A drill rig's pump motor stands on a flat steel deck, and something has to carry its feet. Two of these are used, one under each row. Datum: the motor's flange face and shaft axis.

- The foot soles lie 225 below the shaft. Each row is 80 wide, centred 178 from the shaft, and runs from 100 to 510 behind the flange face.
- Each row has holes for M16 at 149 and 460 behind the face; the feet are 28 thick there.
- The round flange is 550 across and must hang clear of the deck. It and its bolts reach 50 behind the face, the lowest bolts and nuts no further than 110 to either side of the shaft.
- Motor and pumps weigh 585 kg; starting torque is 640 N m.
- The motor must come off from above, with no access under the deck.
- 120 a year.

Height is what matters here. The flange reaches 275 below the shaft and the feet only 225, so it hangs 50 below the soles. A bar 60 high leaves 10 mm between flange and deck.

I saw it from solid S355 flat, 80 × 60 and 600 long, and weld it to the deck. It is as wide as the foot, so the foot rests on its full width. It starts 40 behind the flange face, which is 13 clear of the flange's back.

The forces are small: 640 N m over 356 mm is 1.8 kN a side. Solid bar is chosen for its threads. Two blind M16 holes, 32 deep, take the motor's bolts from above, so nobody needs to reach under the deck, and 60 mm of height keeps them closed below. Sawing, drilling and tapping are all the work there is.

The model, in CadQuery:

```python
"""Motor rail. z runs along the shaft from the flange face, negative behind it; y is up.
x and y start from the middle of the bar's section, 178 beside the shaft axis and 255 below it."""

import cadquery as cq

PITCH = 2
CORE = 14
MOTOR_RAIL = 60
MOTOR_FEET = (-149, -460)


def taps(d, depth, points, y):
    """Blind threads, drilled three pitches deeper."""
    end = depth + 3 * PITCH
    tap = (
        cq.Workplane("XY")
        .polyline([
            (0, y),
            (d / 2, y),
            (d / 2, y - depth),
            (CORE / 2, y - depth),
            (CORE / 2, y - end),
            (0, y - end - 0.3 * CORE),
        ])
        .close()
        .revolve(360, (0, 0, 0), (0, 1, 0))
        .val()
    )
    return cq.Workplane("XY").pushPoints(points).eachpoint(tap, combine=False)


rail = cq.Workplane("XY", origin=(0, 0, -640)).box(80, MOTOR_RAIL, 600, centered=(True, True, False))
rail = rail.cut(taps(16, 32, [(0, 0, z) for z in MOTOR_FEET], MOTOR_RAIL / 2))

result = rail
```
